- Takes the drive from a small motor to the rotor of a toy quadcopter, at six motor turns to one of the rotor.
- Datum: the motor's front face.
- Motor shaft: 1.0 mm, plain and round, 5 mm long. The motor's nose stands out 0.5 mm round it.
- Mating wheel: acetal, 60 teeth, module 0.3, 20° pressure angle, profile shift -0.3. It lies 2.2 to 4.2 mm from the datum, at 10.5 mm centres, and can shift 0.2 mm either way along its axis.
- Torque 1.3 mN m at full throttle, at up to 36,000 rpm. With the rotor blocked it is about 5 mN m, until the flight board stops the motor after 0.2 s.
- It runs dry, in dusty rooms.
- 480,000 pieces a year.

Six to one against 60 teeth means 10 teeth, on a pitch radius of 1.5 mm. The tooth force is only 1.3 / 1.5 = 0.9 N at full throttle and 5 / 1.5 = 3.3 N with the rotor blocked, so plastic is strong enough, and moulding suits 480,000 a year. I choose PA6, because nylon on acetal runs dry with less wear than acetal on itself.

So few teeth would be weak at the root. A profile shift of +0.3 thickens them, and matches the wheel's -0.3, so the centres stay at 10.5 mm. The teeth are also thinned slightly for backlash. At the root they are 0.41 mm thick. A blocked rotor puts at most 5 / 1.875 = 2.7 N on a tooth's tip, 0.7 mm above the root. Over the wheel's 2 mm that makes 6 x 2.7 x 0.7 / (2 x 0.41²) = 34 MPa, and moist PA6 yields at about 45 MPa.

The face is 3.2 mm wide against the wheel's 2 mm. It overlaps by 0.6 mm at each end, which covers the wheel's end play and gives the bore more length to grip. The bore is 0.97 mm, a press of 0.03 mm on the plain shaft. About 0.7 mm of nylon remains between bore and tooth root. Teeth and bore are formed in one mould half, so that they stay concentric.

The model, in build123d:

```python
"""Pinion. z = 0 is its end away from the motor, 4.8 mm from the motor's front face; +z points toward the motor."""

import math
from build123d import *

CORELESS_MOTOR_SHAFT = 1.0  # shaft diameter
MODULE = 0.3
PINION_TEETH = 10
SHIFT = 0.3
BACKLASH = 0.1
PINION_PRESS = 0.03
PINION_FACE = 3.2


def gear_outline(teeth, shift):
    """Involute teeth of 20 degrees; one tooth points along +x."""
    pitch, pressure = MODULE * teeth / 2, math.radians(20)
    base, root, tip = pitch * math.cos(pressure), pitch - MODULE * (1.4 - shift), pitch + MODULE * (0.95 + shift)
    involute = lambda a: math.tan(a) - a
    half = lambda r: ((MODULE * (math.pi / 2 + 2 * shift * math.tan(pressure)) - BACKLASH / 2) / (2 * pitch)
                      + involute(pressure) - involute(math.acos(base / max(r, base))))
    low, edges = max(root, base), []
    for k in range(teeth):
        at = lambda r, side, k=k: Vector(r, 0).rotate(Axis.Z, 360 * k / teeth + side * math.degrees(half(r)))
        edges += [Edge.make_three_point_arc(at(low, s), at((low + tip) / 2, s), at(tip, s)) for s in (-1, 1)]
        edges += [Edge.make_line(at(root, s), at(low, s)) for s in (-1, 1) if low > root]
        edges += [Edge.make_line(at(tip, -1), at(tip, 1)), Edge.make_line(at(root, 1), at(root, -1, k + 1))]
    return Face(Wire(edges))


with BuildPart() as pinion:
    extrude(gear_outline(PINION_TEETH, SHIFT), amount=PINION_FACE, dir=(0, 0, 1))
    Hole((CORELESS_MOTOR_SHAFT - PINION_PRESS) / 2)

result = pinion.part
```
